Upper half of a drone's slide-in battery case. It must also lock the 43 g battery in the bay and free it with two fingers. In mm: x from the middle line, y rearward, z from the floor.

- Tray: joint z 21, 36.8 wide from y -5 to 57, then 29 wide to y 70. Sockets 3.35 across at (±13.5, 0.5), bottom z 18.9. Screws 1.4 x 5 from below, heads at 17.9, there and at (±7.7, 66.5).
- Charge board: top z 19.7, held down at the rear screws; its lamp at (-6.8, 62) must show.
- Cell: top z 25.15, under 1.3 of foam.
- Connector 11 x 5 at the front and micro-USB at the tail, both centred on z 21.
- Bay: roof rails z 27.5. Jambs face forward at y 55, from x ±23.15 at z 20.7, leaning out 3°. The shell ends at y 57.9, but from x ±22.6 outward its shoulders run back at 31° from crosswise, to y 63.5 at x ±32.
- Fingertips are 14 wide.
- 100,000 yearly.

The lock has to bend at every battery change, so I mould the lid in PP with a latch on each side. Each arm springs from the case at y 39, 1.6 mm clear of its side, and its barb catches 0.5 to 0.9 mm behind the jamb, less at the top because the jamb leans. Bending it in by 0.9 mm over 15.7 mm strains the 3 mm deep arm by 1.5 x 3 x 0.9 / 15.7² = 1.6%, which PP takes repeatedly. Pockets above and below leave the arm an H in section.

The arms run on to finger pads behind the shell. The shell's shoulders slope back beside them, so a round 14 mm fingertip that just touches a shoulder meets its pad at y 68.8. The lip, at full height from y 72.5, still clears it by 0.3 mm. The grip between the pads stops them from being squeezed too far.

The top lies at z 27.2, 0.3 mm under the rails, and leaves just the foam's 1.3 mm over the cell. Four posts take the screws; the rear pair clamps the charge board. A 1.5 mm hole shows the lamp.

The part in build123d (millimetres):

```python
"""Battery lid."""

from math import radians, tan
from build123d import *

WALL = 0.9
DRAFT = 1
PLAY = 0.15  # between mouldings that go together, a side
FAR = 130  # beyond every piece
SIDES = (1, -1)
SMALL_PILOT = 1.1
SMALL_BOSS = 3.2
SMALL_LONGER = 5
PILOT_SPARE = 0.6
TAIL_Y = 57.9
BELLY = 13.5
FLOOR = BELLY + WALL
CELL_LONG = 51.5
CELL_THICK = 10
CELL_TAB = 4.5
CELL_END = 55.8
CELL_ROOM, CELL_PAD, END_PAD = 0.5, (26, 36, 1.3), (28, 1, 2.4)  # free round the cell; the foam that it swells into, as fitted; the strips on its shoulder
CELL_WALL_HALF = 15  # the walls before and behind it
CASE_HALF, CASE_FRONT, CASE_LOW, CASE_SEAM, CASE_WALL = 18.4, -5, FLOOR, 21, 0.75
CASE_HIGH = CASE_LOW + 2 * CASE_WALL + CELL_THICK + CELL_PAD[2]  # 0.3 under the roof rails
CASE_SIDE = 0.8  # the upright walls, which take the push on the shell's stops
CASE_NOSE, CASE_SHOULDER = (1.3, 4), (57, 59.5)  # the lead-in at its front corners; where it narrows to the grip
GRIP_HALF, GRIP_END, GRIP_FALL = 14.5, 70, 17  # the grip holds the charger, and stops the latches; its top falls by this angle
CASE_SCREW_AT, CASE_SCREW_Z = (13.5, 0.5), 17.9
LATCH_ROOT, LATCH_GAP, LATCH_THICK, LATCH_HIGH, LATCH_BARB, LATCH_END = 39, 1.6, 3, 5.6, 1.05, 73.5
LATCH_FOOT = 7
LATCH_POCKET = 1.3
JAMB_Y = 55
PAD_X, PAD_THICK, PAD_LOW, PAD_LIP = 18.7, 1.6, 18, 0.7  # a fingertip of 14 lies on each pad, clear of the shell's sloping shoulder and ahead of the lip
PLUG_WIDE = 11
PLUG_HIGH = 5
PLUG_LONG = 5
CHARGER_Y = 63.4
CHARGER_Z = 18.9
CHARGER_THICK = 0.8
CHARGER_HOLES = [(side * 7.7, 3.1) for side in SIDES]
CHARGE_LAMP = (-6.8, -1.4)
USB_MOUTH, LAMP_HOLE = (8.4, 3.4), 1.5  # for a micro-USB B socket


def slope(angle):
    return tan(radians(angle))


def outline(points, inset=0):
    anticlockwise = sum(a[0] * b[1] - a[1] * b[0] for a, b in zip(points, [*points[1:], points[0]])) > 0
    with BuildSketch() as sketch:
        with BuildLine():
            Polyline(*(points if anticlockwise else points[::-1]), close=True)
        make_face()
        if inset:
            offset(amount=-inset, kind=Kind.INTERSECTION)
    return sketch.sketch


def disc(d, at=(0, 0)):
    with BuildSketch() as sketch:
        with Locations(at):
            Circle(d / 2)
    return sketch.sketch


def patch(x0, x1, y0, y1):
    return outline([(x0, y0), (x1, y0), (x1, y1), (x0, y1)])


def drafted(sketch, start, end, angle=DRAFT):
    """The sketch, true to size at height start, narrowing by angle toward height end."""
    with BuildPart() as solid:
        for face in sketch.faces():
            extrude(face if face.normal_at().Z > 0 else -face, amount=abs(end - start), taper=angle)
    return Pos(0, 0, start) * (solid.part if end > start else solid.part.mirror(Plane.XY))


def drafted_y(sketch, start, end, angle=DRAFT):
    """The same along Y, for a sketch in x and z."""
    return Rot(90, 0, 0) * drafted(sketch, -start, -end, angle)


def post(at, d, root, tip, angle=DRAFT):
    """A round boss that measures d at its tip."""
    return drafted(disc(d + 2 * abs(tip - root) * slope(angle), at), root, tip, angle)


def rib(x0, x1, y0, y1, root, tip):
    """A rib or block that has these sizes at its tip."""
    grow = abs(tip - root) * slope(DRAFT * 0.6)
    (x0, x1), (y0, y1) = sorted((x0, x1)), sorted((y0, y1))
    return drafted(patch(x0 - grow, x1 + grow, y0 - grow, y1 + grow), root, tip, DRAFT * 0.6)


def hole(at, d, start, end):
    return drafted(disc(d, at), start, end, 0)


def cut(*tools):
    add(list(tools), mode=Mode.SUBTRACT)


LATCH_OUT = CASE_HALF + LATCH_GAP + LATCH_THICK
NOSE_CASE_SCREWS = [(side * CASE_SCREW_AT[0], CASE_SCREW_AT[1]) for side in SIDES]
GRIP_SCREWS = [(x, CHARGER_Y + y) for x, y in CHARGER_HOLES]
CELL_Z = CASE_LOW + CASE_WALL
CELL_SHOULDER = CELL_END - CELL_LONG + CELL_TAB


def grip_top(inset=0):
    """The plane of the grip's falling top."""
    return Plane((0, CASE_SHOULDER[1] + 1, CASE_HIGH), z_dir=(0, slope(GRIP_FALL), 1)).offset(-inset)


def case_body(end, inset=0):
    way, (cut_x, cut_y), (wide_to, narrow_from) = 1 if end > CASE_SEAM else -1, CASE_NOSE, CASE_SHOULDER
    half = [(CASE_HALF - cut_x, CASE_FRONT), (CASE_HALF, CASE_FRONT + cut_y), (CASE_HALF, wide_to), (GRIP_HALF, narrow_from), (GRIP_HALF, GRIP_END)]
    with BuildPart() as body:
        add(drafted(outline([*half, *[(-x, y) for x, y in reversed(half)]], inset * CASE_SIDE / CASE_WALL), CASE_SEAM, end - way * inset))
        split(bisect_by=grip_top(inset), keep=Keep.BOTTOM)
        rim = [edge for face in body.faces() if abs(face.normal_at().Z) < 0.1 for edge in face.edges() if way * (edge.center().Z - CASE_SEAM) > 3.5]
        fillet(rim, 1.1 - inset)
    return body.part


def case_mouths():
    """The openings in the seam, for the blade socket and the charging socket."""
    (wide, high), half = USB_MOUTH, PLUG_WIDE / 2 + 0.05
    return [drafted_y(patch(-half, half, CASE_SEAM - PLUG_HIGH / 2, CASE_SEAM + PLUG_HIGH / 2), -FAR, CASE_FRONT + 2, 0),
            drafted_y(patch(-wide / 2, wide / 2, CASE_SEAM - high / 2, CASE_SEAM + high / 2), GRIP_END - 2, FAR, 0)]


def case_half(end):
    way, back, wall = 1 if end > CASE_SEAM else -1, CASE_FRONT + PLUG_LONG, CELL_SHOULDER - END_PAD[1] - CELL_ROOM
    root = end - way * CASE_WALL / 2
    with BuildPart() as half:
        add(case_body(end))
        cut(case_body(end, CASE_WALL), *case_mouths())
        for side in SIDES:  # ribs behind the socket's flange
            add(rib(side * (PLUG_WIDE / 2 + 0.1), side * (PLUG_WIDE / 2 + 0.1 + CASE_SIDE), CASE_FRONT + CASE_SIDE + 1.45, back, root, CASE_SEAM))
        # a wall right across the cell's padded shoulder, on this side of its protection board
        add(rib(-CELL_WALL_HALF, CELL_WALL_HALF, wall - CASE_WALL, wall, root, CELL_Z + CELL_THICK / 2 + way * (CELL_THICK / 2 - END_PAD[2] - 0.3)))
    return half.part


def latch_pockets(start, end):
    """They leave each latch's arm an H in section."""
    x = LATCH_OUT - LATCH_THICK / 2
    return [rib(side * (x - LATCH_POCKET / 2), side * (x + LATCH_POCKET / 2), LATCH_ROOT + 1, JAMB_Y, start, end) for side in SIDES]


x0, x1, catch, face = CASE_HALF + LATCH_GAP, LATCH_OUT, JAMB_Y - 2 * PLAY, PAD_X + PAD_THICK
inner, outer, web = CASE_SHOULDER[1] + 3.5, CASE_SHOULDER[1] + 4.5, CASE_SEAM + LATCH_HIGH / 2
pad = [(face, outer), (face, LATCH_END - 1.5), (face + PAD_LIP, LATCH_END - 1), (face + PAD_LIP, LATCH_END), (PAD_X, LATCH_END), (PAD_X, inner)]
latch = [(CASE_HALF - 0.5, LATCH_ROOT - LATCH_FOOT), (x1, LATCH_ROOT - 0.5), (x1, catch - 3.5), (x1 + LATCH_BARB, catch - 0.5), (x1 + LATCH_BARB, catch), (x1, catch),
         (x1, TAIL_Y), *pad, (x0, CASE_SHOULDER[1] + 1.5), (x0, LATCH_ROOT), (CASE_HALF - 0.5, LATCH_ROOT)]
with BuildPart() as latches:
    for side in SIDES:
        add(drafted(outline([(side * x, y) for x, y in latch]), CASE_SEAM, CASE_SEAM + LATCH_HIGH, DRAFT * 0.6))
        add(drafted(outline([(side * x, y) for x, y in pad]), CASE_SEAM, PAD_LOW, DRAFT * 0.6))
    split(bisect_by=grip_top(), keep=Keep.BOTTOM)
    cut(*latch_pockets(CASE_SEAM, web - CASE_SIDE / 2), *latch_pockets(CASE_HIGH, web + CASE_SIDE / 2))
with BuildPart() as lid:
    add([case_half(CASE_HIGH), latches.part])
    for screws, tip in ((NOSE_CASE_SCREWS, CHARGER_Z), (GRIP_SCREWS, CHARGER_Z + CHARGER_THICK)):
        for at in screws:
            add(post(at, SMALL_BOSS, CASE_HIGH - CASE_WALL / 2, tip, DRAFT * 0.6).split(grip_top(CASE_WALL / 2), Keep.BOTTOM))
            cut(hole(at, SMALL_PILOT, tip, CASE_SCREW_Z + SMALL_LONGER + PILOT_SPARE))
    cut(hole((CHARGE_LAMP[0], CHARGER_Y + CHARGE_LAMP[1]), LAMP_HOLE, CASE_SEAM, CASE_HIGH))

result = lid.part
```
